Four of these hang a mower's cutting deck, 40 kg with its engine, from the lifting cranks. Each stands on the flat steel deck and holds a pivot whose axis is 121 mm above the deck's face and runs across the machine. Take the point on the deck under the pivot as the datum.

A bronze bush with a 20 mm outside diameter and a 24 mm flange goes into your part and turns on a 16 mm sleeve; the bush is 8 mm long including its 2 mm flange. The crank's plate swings beside the flange, on the outboard side. The engine's pan stands 22 mm inboard.

Allow 300 N downward for bumps. On a steep side slope the deck also pushes sideways, along the pivot, with up to 420 N at one lug. Expect wet grass and vibration from the engine. That makes 2,000 a year.

Sideways force matters more than weight here, because it bends a tall plate across its thin direction. With a 70 mm foot and 6 mm thickness, 420 N at 121 mm gives 420 × 121 / (70 × 6² / 6) = 121 MPa at the foot, about half the yield of S235. Towards the eye the plate narrows, but the bending falls off faster.

The thickness also suits the bush, whose body behind the flange is 6 mm long. The eye has an 18 mm radius, leaving 8 mm of metal round the 20 mm seat and covering the bush's flange.

The outline is cut by laser, with the hole 1 mm small. The seat is then reamed, since a laser-cut bore is too rough and tapered for a pressed-in bush. The foot is welded to the deck. Straight flanks run from the eye to the foot, and the lug is symmetrical, so all four places take the same piece.

CAD program (FreeCAD, mm):

```python
"""Deck lug. The origin is on the pivot's axis, y points up and z runs through the thickness; the brief's datum on the deck lies at y = -121."""

import math
import FreeCAD as App
import Part
from FreeCAD import Vector


def polar(centre, radius, angle):
    return centre[0] + radius * math.cos(math.radians(angle)), centre[1] + radius * math.sin(math.radians(angle))


HEAVY = 6
CUT_NOW = 160
FRONT_PIVOT = (328, 306)
REAR_PIVOT, LINK, LINK_RISE = (60, 306), 190, 10
EYE_RADIUS = 18
LINK_BUSH = (16, 20, 24)
PIVOTS = [FRONT_PIVOT, REAR_PIVOT]
LINK_PINS = [polar(p, LINK, 180 - LINK_RISE) for p in PIVOTS]
DECK_TOP = CUT_NOW + 58
LUG_FOOT = 70


def loop(circles, grow=0):
    """The taut line round circles (x, y, radius), which are listed anticlockwise."""
    pairs = list(zip(circles, circles[1:] + circles[:1]))
    normals = [math.degrees(math.atan2(b[1] - a[1], b[0] - a[0]) - math.acos((a[2] - b[2]) / math.dist(a[:2], b[:2]))) for a, b in pairs]
    edges = []
    for k, (a, b) in enumerate(pairs):
        sweep_angle = (normals[k] - normals[k - 1]) % 360
        start, middle, end = [Vector(*polar(a, a[2] + grow, normals[k - 1] + sweep_angle * share)) for share in (0, 0.5, 1)]
        edges.append(Part.Arc(start, middle, end).toShape())
        edges.append(Part.LineSegment(end, Vector(*polar(b, b[2] + grow, normals[k]))).toShape())
    return Part.Wire(edges)


foot = LUG_FOOT
height = LINK_PINS[0][1] - DECK_TOP
radius = EYE_RADIUS
hole = LINK_BUSH[1]

profile = Part.Face(loop([(0, 0, radius), (2 - foot / 2, 2 - height, 2), (foot / 2 - 2, 2 - height, 2)]))
eye = profile.extrude(Vector(0, 0, HEAVY))
eye = eye.cut(Part.makeCylinder(hole / 2, HEAVY + 2, Vector(0, 0, -1)))

result = eye
Part.show(result)
```
